We need the lower half of the removable nose of a drone's pod. It closes the battery bay and slides off forward.

x runs aft from the pod's middle, z up from its parting. The fixed belly shell ends at x -200, where it is 83 half wide and 80 deep, with a belly flat to y ±51. A frame stands 3 mm out of that shell, 81.8 half wide, and the cover slides over it. The upper half of the nose meets yours at z 0.

Inside, the floor, 100 wide, reaches x -232, with its underside at z -73. Nuts below it reach z -77 at x -216. Battery leads bend at x -238, near the parting. The ground is at z -88 when the aircraft stands on its pad.

Air load at 72 km/h is about 3 N. It gets handled at every battery change, in sun and cold. 150 a year, seen from outside.

At 3 N the load is nothing; handling and looks decide. I draw it from 2 mm polycarbonate sheet into a hollow tool, so the tool forms the visible side, then trim and paint it. The form has about twice the area of its opening, so the sheet thins to about 1 mm on average, less in the deep corners and more near the parting. A wall over 1.4 mm at the mouth would jam on the frame, so I scrape the last 4 mm there to 1 mm from inside. Polycarbonate takes knocks that would crack a stiffer sheet.

For the tool, the widest line is the parting, and the sides lean in by 2 degrees below it. From the mouth the section shrinks along a quarter ellipse to a blunt nose about 182 mm ahead of the belly shell. Near the mouth that curve loses little depth: over the nuts the inside is still at least 78.6 mm deep, 1.5 mm clear of them.

The cover is 0.3 larger all round than the belly shell's line, which gives about 0.4 a side over the frame to slide on. Its rear edge stops 0.3 short of the shell. At 80.3 deep it stays over 7 mm off the ground.

The model, in CadQuery:

```python
"""Nose cover bottom."""

import math
import cadquery as cq

POD_WALL = 1.0
SKIN_GAP = 0.18  # glue line between a skin and what is bonded to it
RUN_OUT, SKIRT, DRAFT = 40, 2, 2  # a shell's form runs on past an open end and past its parting
PLAY = 0.3  # play a side where pieces slide in use
SEAM = 0.3  # gap round a cover
POD_MID, POD_NOSE = 200, 182  # half the middle shell's length, the cover's length
POD_W, POD_FLAT, POD_DEPTH, POD_H, POD_CROWN, POD_FULL = 85, 51, 80, 98, 2, 2.3  # half width, half the flat belly, below and above the parting


def straight(rows, at):
    """The row at a station, on straight lines between the rows."""
    k = min(max(sum(r[0] <= at for r in rows) - 1, 0), len(rows) - 2)
    t = (at - rows[k][0]) / (rows[k + 1][0] - rows[k][0])
    return [a + t * (b - a) for a, b in zip(rows[k], rows[k + 1])]


def spaced(curve, start, end, count):
    """Stations at even steps along a curve: a loft through uneven sections bulges."""
    fine = [start + (end - start) * (1 - math.cos(math.pi * k / 600)) / 2 for k in range(601)]
    run, points = [0], [curve(v) for v in fine]
    for a, b in zip(points, points[1:]):
        run.append(run[-1] + math.dist(a, b))
    return [straight(list(zip(run, fine)), run[-1] * k / (count - 1))[1] for k in range(count)]


def spline(points, tangents):
    return cq.Edge.makeSpline(points, tangents, parameters=list(range(len(points))), scale=False)


def quarter(half, high, full, flat):
    """Points (y, z) of a quarter section from its widest line to its flat; full 2 is an ellipse, 3 is squarer."""
    points = []
    for k in range(9):
        c, s = abs(math.cos(math.pi * k / 16)), math.sin(math.pi * k / 16)
        r = (c ** full + s ** full) ** (-1 / full)
        points.append((flat + (half - flat - math.tan(math.radians(DRAFT)) * abs(high) * r * s) * r * c, high * r * s))
    return points


def hoop(x, half, high, full, flat, wall):
    """Half a section across x, closed with a flared skirt beyond the parting z = 0."""
    points = quarter(half, high, full, flat)
    right = [cq.Vector(x, y, z) for y, z in points]
    left = [cq.Vector(x, -y, z) for y, z in reversed(points)]
    rise = cq.Vector(0, -math.tan(math.radians(DRAFT)) * abs(high), high) * (math.pi / 16)
    fall, across = cq.Vector(0, rise.y, -rise.z), cq.Vector(0, (flat - half) * math.pi / 16, 0)
    flare, low = 0.15, SKIRT + bool(wall)
    skirt = cq.Wire.makePolygon([
        cq.Vector(x, -half, 0),
        cq.Vector(x, -half - flare, low),
        cq.Vector(x, half + flare, low),
        cq.Vector(x, half, 0),
    ])
    return cq.Wire.assembleEdges([
        spline(right, [rise, across]),
        cq.Edge.makeLine(right[-1], left[0]),
        spline(left, [across, fall]),
        *skirt.Edges(),
    ])


def pod_row(x, wall=0.0):
    """Half width, half flat, depth and height of the nose at x. The cover is PLAY larger, to slide on its frame."""
    past, crown, inset = max(-x - POD_MID, 0), POD_CROWN * (x / POD_MID) ** 2, wall - PLAY
    share = max(1 - (past / (POD_NOSE - wall)) ** 2, 0) ** 0.5
    return share * (POD_W - crown - inset), share ** 1.3 * POD_FLAT, share * (POD_DEPTH - inset), share * (POD_H - crown - inset)


def pod_form(wall=0.0):
    """Lower half of the nose cover; with wall, its room."""
    first, last = -POD_MID - POD_NOSE + wall + 0.1, RUN_OUT - POD_MID
    wires = []
    for x in spaced(lambda v: (v, pod_row(v, wall)[3]), first, last, 24):
        half, flat, depth, _ = pod_row(x, wall)
        wires.append(hoop(x, half, -depth, POD_FULL, flat, wall))
    return cq.Workplane(obj=cq.Solid.makeLoft(wires))


# A half shell: its form less its room, trimmed at the parting and at its open end
keep = (
    cq.Workplane("XY", origin=(-POD_MID - SEAM, 0, -SKIN_GAP / 2))
    .box(800, 400, 200, centered=(False, True, False))
    .translate((-800, 0, -200))
)

result = pod_form().intersect(keep).cut(pod_form(POD_WALL))
```
